This part joins a rail, a cross beam and a folding rotor arm of a cargo quadcopter. Datum: frame centre at mid-height, x forward, y left.

- Rail: ends at x = 240; hollow y 163 to 180.5, 42 high; vertical M6 bolts at x = 190 and 228, y = 172.
- Beam: ends at y = 140; hollow x 298.5 to 316, 42 high; M6 bolts at x = 307, y = 98 and 128.
- Arm: seats on a flat face centred at (348, 257), facing outward 50° from x.
- Fold pin: 10 mm, in 12 mm bushes with 1 mm flanges; in that face's plane, 38 mm from the arm's axis, to the rear and 20° below level; its top leans 20° to the rear. The arm's lugs are 45 apart.
- Latch: an 8 mm pin swings at 20.6 mm radius about a point 48 mm from the axis on the other side and 8 beyond the face; it pulls with 3 kN before the arm is loaded. The pin is 55 long and sits in a lever 35 wide; the arm's end is as narrow there, and widens at 45° from 22 mm off its axis.
- A 36 mm cable connector passes through and is bonded in; its 38 mm flange rests 90 mm behind the face.
- Covers: their rims cross the block 26 mm above mid-height, out to y = 209.
- Load: 485 N upward, 735 mm beyond the face.
- Turned over, it also serves the rear.
- 6,000 a year.

The piece turns a 50° corner, carries 485 × 0.735 = 356 N m and lets a connector through. A hollow die casting in A380 does this in one piece, and 6,000 a year carries the tool.

Two tongues, 17.2 × 41.4 mm, fill the rail's and beam's hollows for 62 and 52 mm. The play of 0.15 mm at the webs and 0.3 mm at the flanges is for epoxy, and the M6 bolts pass through. Cores drawn along the arm hollow out the body and leave slanting ribs in the tongues.

The knuckle is 42.8 mm long, so with two bush flanges it fits the 45 mm gap. Two hooks reach 43 mm past the face. Their 10 mm slots hold the latch pin on a flat ramp, set so that the pin stops 4° past dead centre and load can't open it.

The hinge face and knuckle ends are milled from 0.5 mm of stock; slots and bores are cut from the solid. A bevel at the mouth protects leads that bend there. The hooks' notches are the weak spot and need a proof load. Load them turned over as well: the lift shuts the fold at the front, but opens it at the rear with 356 × sin 20° = 122 N m.

The part in build123d (millimetres):

```python
"""Left corner block. Its origin is the centre of the arm's face, with x out along the arm and z up."""

import functools
import math
from build123d import *

SUB = Mode.SUBTRACT
SIDES = (-1, 1)
CLEAR = {3: 3.4, 4: 4.5, 5: 5.5, 6: 6.6, 8: 9}  # clearance holes, ISO 273


def sin(degrees):
    return math.sin(math.radians(degrees))


def cos(degrees):
    return math.cos(math.radians(degrees))


def tan(degrees):
    return math.tan(math.radians(degrees))


def both_sides(half):
    """An outline that is symmetric about x, from its left half."""
    return list(half) + [(x, -y, *rest) for x, y, *rest in half[::-1] if y]


def outline(points):
    """A flat face through points (x, y) or (x, y, corner radius)."""
    face = Face(Wire.make_polygon([(p[0], p[1], 0) for p in points]))
    for x, y, radius in (p for p in points if len(p) == 3 and p[2]):
        face = face.fillet_2d(radius, [face.vertices().sort_by_distance((x, y, 0))[0]])
    return face if face.normal_at().Z > 0 else -face


def prism(points, start, end, plane=Plane.XY):
    """An outline in a plane, drawn from start to end along the plane's normal."""
    face = outline(points) if isinstance(points, list) else points
    return Solid.extrude(plane.offset(start) * face, plane.z_dir * (end - start))


def drafted(points, start, end, draft=1, plane=Plane.XY):
    """An outline that narrows by its draft as it is drawn from start to end."""
    clockwise = sum(a[0] * b[1] - b[0] * a[1] for a, b in zip(points, points[1:] + points[:1])) < 0
    faces = [plane.offset(at) * outline(inset(points[::-1] if clockwise else points, abs(at - start) * tan(draft))) for at in (start, end)]
    return Solid.make_loft([face.outer_wire() for face in faces], ruled=True)


def peg(d, at, way, length, draft=0.6):
    """A boss or a cored hole, of that diameter where it starts; it widens from there."""
    return Solid.make_cone(d / 2, d / 2 + length * tan(draft), length, Plane(at, z_dir=way))


def oblong(x0, x1, y0, y1, radius=0):
    return [(x0, y0, radius), (x1, y0, radius), (x1, y1, radius), (x0, y1, radius)]


def block(x0, x1, y0, y1, z0, z1, radius=0):
    return prism(oblong(x0, x1, y0, y1, radius), z0, z1)


def rod(d, at, way, length):
    return Solid.make_cylinder(d / 2, length, Plane(at, z_dir=way))


def inset(points, by):
    """The same outline, anticlockwise, with every side moved inward."""
    moved = []
    for before, here, after in zip(points[-1:] + points, points, points[1:] + points[:1]):
        a, b = Vector(here[0] - before[0], here[1] - before[1]).normalized(), Vector(after[0] - here[0], after[1] - here[1]).normalized()
        step = (Vector(-a.Y, a.X) + Vector(-b.Y, b.X)) * (by / (1 + a.dot(b)))
        moved.append((here[0] + step.X, here[1] + step.Y, *(max(r - by * math.copysign(1, a.cross(b).Z), 1) if r else 0 for r in here[2:])))
    return moved


def bounded(faces):
    """The convex solid behind faces, each a point and its outward normal."""
    solid = Solid.make_box(4000, 4000, 4000, Plane((-2000, -2000, -2000)))
    for at, normal in faces:
        solid = solid.split(Plane(at, z_dir=normal), Keep.BOTTOM)
    return solid


def pebble(faces, radius, wall=0):
    """A convex solid with all its edges rounded; with a wall, the room inside it."""
    core = bounded([(Vector(at) - Vector(normal).normalized() * radius, normal) for at, normal in faces])
    return core.offset_3d(None, radius - wall, kind=Kind.ARC)


def point(frame, *at):
    return [round(v, 2) for v in (frame * Pos(*at)).position]


def heading(frame, *way):
    return [round(v, 5) for v in (frame * Pos(*way)).position - frame.position]


BELOW = (0, 0, -1)
ALONG_X = Plane.YZ  # outlines in (y, z), drawn along x
ALONG_Y = Plane((0, 0, 0), x_dir=(1, 0, 0), z_dir=(0, -1, 0))  # outlines in (x, z), drawn along -y
ROTOR_XY = 820  # a square of 1640, 2320 across
ARM_Z = 541
ARM_ANGLE = 50  # from the long axis
ARM_LENGTH = 735  # hinge face to rotor axis
ARM_ROLL = 20  # the fold pins lean, so that front arms fold down and rear arms up
PIN_OFFSET = 38
CORNERS = [(1, 1), (1, -1), (-1, -1), (-1, 1)]  # arms 1 to 4: front left, front right, rear right, rear left
LEVEL = Pos(0, 0, ARM_Z)
PODS = [Pos(a * ROTOR_XY, b * ROTOR_XY, ARM_Z) * Rot(0, 0, b * (ARM_ANGLE if a > 0 else 180 - ARM_ANGLE)) for a, b in CORNERS]
ROOTS = [pod * Pos(-ARM_LENGTH, 0, 0) for pod in PODS]
CHANNEL_H = 50
CHANNEL_W = 22
CHANNEL_WEB = 4.5
CHANNEL_FLANGE = 4
CHANNEL_IN = CHANNEL_H / 2 - CHANNEL_FLANGE
RAIL_Y, RAIL_END = 185, 240  # outer face; half length
RAIL_BOLTS, RAIL_BOLT_Y = (190, 228), 172
BEAM_X, BEAM_END = 294, 140
BEAM_BOLTS, BEAM_BOLT_X = (98, 128), 307
TONGUE_PLAY, FLANGE_PLAY = 0.15, 0.3  # a side, at the webs and at the flanges; epoxy fills it
TONGUE_H = CHANNEL_IN - FLANGE_PLAY
CAST_STOCK = 0.5
CAST_WALL = 3.5
NECK_HALF, NECK_ROOT, NECK_STEP, NECK_WAY, NECK_BEVEL = 28, -95, 90, 36, 1.5
SHOULDER_PLAN, FLAT_TO_Y = [(-93, -40), (-87, 0), (-93, 36.5)], 214
KNUCKLE_R, KNUCKLE_H = 9.5, 21.4
FOLD_BUSH = (10, 12, 12, 18)
LEVER_PIVOT, LATCH_PIN, LATCH_PIN_D = (8, -48), (27, -40), 8
PAST_CENTRE, LATCH_REACH = 4, math.dist(LATCH_PIN, LEVER_PIVOT)
DEAD_CENTRE = math.degrees(math.asin((LATCH_PIN[1] - LEVER_PIVOT[1]) / LATCH_REACH)) - PAST_CENTRE
HOOK_RAMP, HOOK_SLOT = LATCH_REACH * cos(PAST_CENTRE) + LATCH_PIN_D / 2, 10  # from the lever's pivot; the slot's width
MOUTH_BEVEL, BEVEL_OVERRUN, MOUTH_EDGE = 1.5, 1.4, (25, 16)  # the edge that the leads bend over as an arm folds: its y and half length
EAR_Z, EAR_Y, HOOK_LENGTH, HOOK_TOP = 18, -22.5, 43, 26.9
HOOK_SECTION = [(LEVER_PIVOT[1], EAR_Z), (EAR_Y, EAR_Z), (-14.6, 25.9), (-14.6, HOOK_TOP), (LEVER_PIVOT[1], HOOK_TOP)]
NECK_ROOM = both_sides([(MOUTH_EDGE[0], 25, 7), (-15.3, 25, 6), (-25, 15.3, 6)])  # its cut corners back the hooks
WEB_HOLE = [(-25.5, 28, 1.5), (-4.5, 28, 2), (-10.5, 38, 2)]
HOOK_DIMPLE, DIMPLE_DEPTH = [(-34, -22, 2), (-7.5, -45, 2.5), (-2.5, -45), (-2.5, -22.5, 2.5)], 5.3  # it thins the root of each hook
NECK_FLUTE = oblong(-89, -35, -25, -17.5, 2)  # it thins the neck's cut corner
SHOULDER_DIMPLES = [[(-134, 22, 2.8), (-121, 33.5, 2.8), (-95.5, 34.5, 2.8), (-93.5, 22, 2.8)], [(-115, -33, 2.8), (-115, -38, 2.8), (-108, -46.5, 2.8), (-95.5, -39, 2.8), (-94.5, -32, 2.8)]]
TONGUE_X, TONGUE_Y, TONGUE_LEAD, TONGUE_FLANGE, END_GAP, END_BEVEL = 178, 88, 1.5, 4.3, 0.4, 2
RAIL_TONGUE = (RAIL_Y - CHANNEL_W + TONGUE_PLAY, RAIL_Y - CHANNEL_WEB - TONGUE_PLAY)  # inner and outer face
BEAM_TONGUE = (BEAM_X + CHANNEL_WEB + TONGUE_PLAY, BEAM_X + CHANNEL_W - TONGUE_PLAY)
CORNER_INSIDE = [(TONGUE_X, RAIL_TONGUE[1] - TONGUE_LEAD), (TONGUE_X, RAIL_TONGUE[0]), (272, RAIL_TONGUE[0]), (BEAM_TONGUE[0], BEAM_END + 4), (BEAM_TONGUE[0], TONGUE_Y), (BEAM_TONGUE[1] - TONGUE_LEAD, TONGUE_Y)]
RAIL_BAYS, BEAM_BAYS, BODY_BAYS = [(22.5, 45), (48, 75)], [(-80, -63), (-60, -39)], [(-36, 19.5, 21.5), (22.5, 29.5, TONGUE_H - TONGUE_FLANGE - 0.5)]
HAUNCH = 16  # the slope on which the flanges of the beam's tongue run out into the block's roof and floor
IN_CORNER, ROLLED = ROOTS[0].inverse() * LEVEL, Rot(-ARM_ROLL, 0, 0)  # from the aircraft's axes, and from the hinge's


def mouth_bevel():
    (y, half), size = MOUTH_EDGE, MOUTH_BEVEL + BEVEL_OVERRUN
    with BuildPart(mode=Mode.PRIVATE) as bevel:
        with BuildSketch(ALONG_X):
            with Locations((y - BEVEL_OVERRUN, 0)):
                SlotCenterToCenter(2 * half - 4, 2 * size, rotation=90)
        extrude(amount=0.4 - size, taper=45)
    return bevel.part


def neck_flats(wall=0):
    """What the covers take of the leaning neck, above and below."""
    z, y = CHANNEL_H / 2 - wall, FLAT_TO_Y + wall / 2
    return [IN_CORNER * prism([(y - 100, side * (z - wall)), (y, side * z), (y + 30, side * (z + 30)), (y - 100, side * (z + 30))], 150, 450, ALONG_X) for side in SIDES]


def neck_cores():
    """The neck's hollow with the plug's seat, and the pocket between the hooks."""
    room = (ROLLED * drafted(NECK_ROOM, CAST_STOCK, -NECK_STEP, 0.6, ALONG_X)).cut(*neck_flats(3)).solid()
    room = room.fillet(1.5, room.faces().sort_by(Axis.X)[0].edges())
    pocket = pebble([((0, 0, side * (EAR_Z - 1)), (-tan(2), 0, side)) for side in SIDES] + [((0, -NECK_HALF - 0.5, 0), (-tan(2), 1, 0)), ((0, LEVER_PIVOT[1] + CAST_WALL, 0), (-tan(2), -1, 0)),
                    ((-7, LEVER_PIVOT[1] + CAST_WALL, 0), (-9, -11, 0)), ((5, 0, 0), (1, 0, 0))], 2)
    return [room, peg(NECK_WAY, (NECK_ROOT, 0, 0), (1, 0, 0), 6, 2), ROLLED * pocket]


def frame_cores():
    def bay(y0, y1, half, mouth, *ends):
        lean = tan(1.5)
        return pebble([((mouth, y0, 0), (lean, -1, 0)), ((mouth, y1, 0), (lean, 1, 0)), *(((mouth, 0, side * half), (lean, 0, side)) for side in SIDES), *ends, ((mouth - 22, 0, 0), (-1, 0, 0))], 2)
    rail = point(IN_CORNER, 0, RAIL_TONGUE[1] - CAST_WALL, 0), heading(IN_CORNER, 0, 1, 0)
    beam = point(IN_CORNER, BEAM_TONGUE[1] - CAST_WALL, 0, 0), heading(IN_CORNER, 1, 0, 0)
    mouth, floor = -125, ((NECK_ROOT, 0, 0), (1, 0, 0))
    haunches = [((mouth, BODY_BAYS[0][0], side * (TONGUE_H - TONGUE_FLANGE)), (tan(1.5), -tan(HAUNCH), side)) for side in SIDES]
    return ([bay(*span, TONGUE_H - TONGUE_FLANGE, -112 - span[1], rail) for span in RAIL_BAYS] + [bay(*span, TONGUE_H - TONGUE_FLANGE, span[0] - 80, beam) for span in BEAM_BAYS]
            + [bay(*BODY_BAYS[0], mouth, floor, *haunches), bay(*BODY_BAYS[1], mouth, floor)])


@functools.cache
def corner_casting():
    """x out along the arm, z up; the front left one, and turned over the rear left."""
    half, high = CHANNEL_H / 2, KNUCKLE_H + CAST_STOCK
    rail_end, beam_end = RAIL_END + END_GAP, BEAM_END + END_GAP
    with BuildPart() as neck:
        add(prism([(NECK_ROOT, -NECK_HALF), (-30, -NECK_HALF, 8), (-8, LEVER_PIVOT[1], 6), (CAST_STOCK, LEVER_PIVOT[1]), (CAST_STOCK, NECK_HALF), (NECK_ROOT, NECK_HALF)], -NECK_HALF, NECK_HALF))
        add([prism([(NECK_HALF, side * high), (NECK_HALF, side * NECK_HALF), (NECK_HALF - NECK_BEVEL, side * NECK_HALF)], NECK_ROOT, CAST_STOCK, ALONG_X) for side in SIDES], mode=SUB)
        with BuildSketch(mode=Mode.PRIVATE) as knuckle:
            with Locations((0, PIN_OFFSET)):
                Circle(KNUCKLE_R)
            add(outline([(-34, NECK_HALF - 1), (CAST_STOCK, NECK_HALF - 1), (CAST_STOCK, PIN_OFFSET), (-KNUCKLE_R * sin(35), PIN_OFFSET + KNUCKLE_R * cos(35)), (-29, NECK_HALF, 8), (-34, NECK_HALF)]))
        add(prism(knuckle.face(), -high, high) & prism(both_sides([(12, high - 0.25), (CAST_STOCK, high), (-40, high)]), 0, -60, ALONG_Y))
        add([drafted(WEB_HOLE, side * high, side * 1.5, 2.8) for side in SIDES], mode=SUB)
        add([drafted(HOOK_DIMPLE, side * NECK_HALF, side * (NECK_HALF - DIMPLE_DEPTH), 10) for side in SIDES] + [drafted(NECK_FLUTE, 2 - NECK_HALF, -NECK_HALF - 10, -3)], mode=SUB)
        toe = LEVER_PIVOT[1] - 4
        tip = prism([(0, toe), (HOOK_LENGTH - 9, toe), (HOOK_LENGTH, toe + 9, 3), (HOOK_LENGTH, -21, 3), (HOOK_LENGTH - 11, -10), (0, -10)], -30, 30)
        add([drafted([(y, side * z) for y, z in HOOK_SECTION], CAST_STOCK, HOOK_LENGTH, 0.6, ALONG_X) & tip for side in SIDES])
    with BuildPart() as body:
        shoulder = [tuple(point(ROOTS[0], x, y, 0)[:2]) for x, y in SHOULDER_PLAN]
        add(prism([(rail_end, RAIL_TONGUE[0]), *CORNER_INSIDE[2:4], (BEAM_TONGUE[0], beam_end), (BEAM_TONGUE[1], beam_end), (BEAM_TONGUE[1], beam_end + 4), *shoulder, (rail_end, RAIL_Y)], -half, half))
        for end, plane, span in ((rail_end, ALONG_Y, (0, -400)), (beam_end, ALONG_X, (0, 400))):
            add([prism([(end, side * TONGUE_H), (end + END_BEVEL, side * half), (end, side * half)], *span, plane) for side in SIDES], mode=SUB)
        add(prism([*CORNER_INSIDE, (BEAM_TONGUE[1], TONGUE_Y + TONGUE_LEAD), (BEAM_TONGUE[1], beam_end + 4), (280, RAIL_TONGUE[1]), (TONGUE_X + TONGUE_LEAD, RAIL_TONGUE[1])], -TONGUE_H, TONGUE_H))
    with BuildPart() as casting:
        add(ROLLED * neck.part)
        add(neck_flats(), mode=SUB)
        add(IN_CORNER * body.part)
        add(neck_cores() + frame_cores(), mode=SUB)
        add([drafted(dimple, side * half, side * (half - 3.6), ARM_ROLL + 6) for dimple in SHOULDER_DIMPLES for side in SIDES], mode=SUB)
    return casting.part


CORNER_BOLTS = [point(IN_CORNER, x, y, TONGUE_H) for x, y in [*((x, RAIL_BOLT_Y) for x in RAIL_BOLTS), *((BEAM_BOLT_X, y) for y in BEAM_BOLTS)]]


@functools.cache
def make_corner_left():
    with BuildPart() as cuts:
        with BuildSketch(ALONG_X):  # the hinge face
            add(outline(oblong(-50, PIN_OFFSET - KNUCKLE_R - 0.1, -30, 30)))
            add([outline([(y, side * z) for y, z in HOOK_SECTION]) for side in SIDES], mode=SUB)
        extrude(amount=CAST_STOCK)
        add([block(-36, 12, NECK_HALF, 50, side * KNUCKLE_H, side * 30) for side in SIDES])
        with BuildSketch():  # the slots for the latch pin
            with Locations(Pos(*LEVER_PIVOT) * Rot(0, 0, DEAD_CENTRE) * Pos(HOOK_RAMP, LATCH_REACH * sin(PAST_CENTRE) + LATCH_PIN_D / 2 + 0.3)):
                RectangleRounded(HOOK_SLOT, 30, LATCH_PIN_D / 2, align=(Align.MAX, Align.MAX))
            with Locations((0, PIN_OFFSET)):
                Circle(FOLD_BUSH[1] / 2)
        extrude(amount=30, both=True)
    with BuildPart() as corner:
        add(corner_casting())
        add(ROLLED * cuts.part, mode=SUB)
        add([ROLLED * mouth_bevel(), *(rod(CLEAR[6], at, BELOW, 2 * TONGUE_H) for at in CORNER_BOLTS)], mode=SUB)
    return corner.part


result = make_corner_left()
```
